Three of the head's long pivot pins must be kept from turning, so that the wear stays in their bushes. Design the cap that does this at one end of each pin; 180 a year.

The pin is 50 in diameter and ends flush with the face of the plate that holds it. In its end are two M10 threads, 13 either side of the axis. On the plate's face, in line with those threads, a welded stop shows a flat side to the pin, 27.5 from the axis. The stop is 36 wide and 4.8 high.

A greased bush can drag the pin round with about 370 N m in either direction. The cap must also keep the pin from wandering out on the far side. It stands outside in mud and is taken off with hand tools.

The cap needs to cover the bore and to present an edge to the stop. A disc of 76 with one flat does both, cut from 7.9 plate of S355 and zinc-plated against the mud.

The disc overlaps the bore by 13, except at its flat. The flat lies 27 from the axis, which leaves 0.5 to the stop, so it drops on easily, and the pin can turn only 1.6° before a corner of the stop catches it. At the flat, the cap still covers the bore's edge by 2.

Two holes of 11 match the threads. Screw heads of 16 end 21 from the axis, 6 short of the flat, so they stay clear of the stop.

The drag of 370 N m over the 26 between the screws is 14.2 kN each. The stop holds the cap at one corner only, 18 to the side of the axis, so it also pushes the cap away with 370 / 0.018 = 20.6 kN, which is 10.3 kN for each screw. The two loads stand at right angles and make √(14.2² + 10.3²) = 17.5 kN. In the cap, that presses with 17,500 / (10 × 7.9) = 222 MPa on the hole's wall, below the 355 at which S355 yields. This is without the friction under the heads, which takes part of it.

The part in build123d (millimetres):

```python
"""Locking cap."""

from functools import cache
from build123d import *

T8 = 7.94
MAIN_PIN = 50
CAP_SCREW = 13
MAIN_FLAT = 27
CUT = Mode.SUBTRACT


def discs(d, *centres, mode=Mode.ADD):
    with Locations(*centres):
        Circle(d / 2, mode=mode)


def holes(d, *centres):
    discs(d, *centres, mode=CUT)


def block(x0, x1, y0, y1, z0, z1, mode=Mode.ADD):
    with Locations((x0, y0, z0)):
        Box(x1 - x0, y1 - y0, z1 - z0, align=Align.MIN, mode=mode)


@cache
def make_pin_cap():
    with BuildPart() as p:
        with BuildSketch():
            Circle(38)
            holes(11, (0, CAP_SCREW), (0, -CAP_SCREW))
        extrude(amount=T8)
    return p.part


@cache
def make_locking_cap():
    with BuildPart() as p:
        add(make_pin_cap())
        block(-MAIN_PIN, MAIN_PIN, MAIN_FLAT, MAIN_PIN, 0, T8, CUT)
    return p.part


result = make_locking_cap()
```
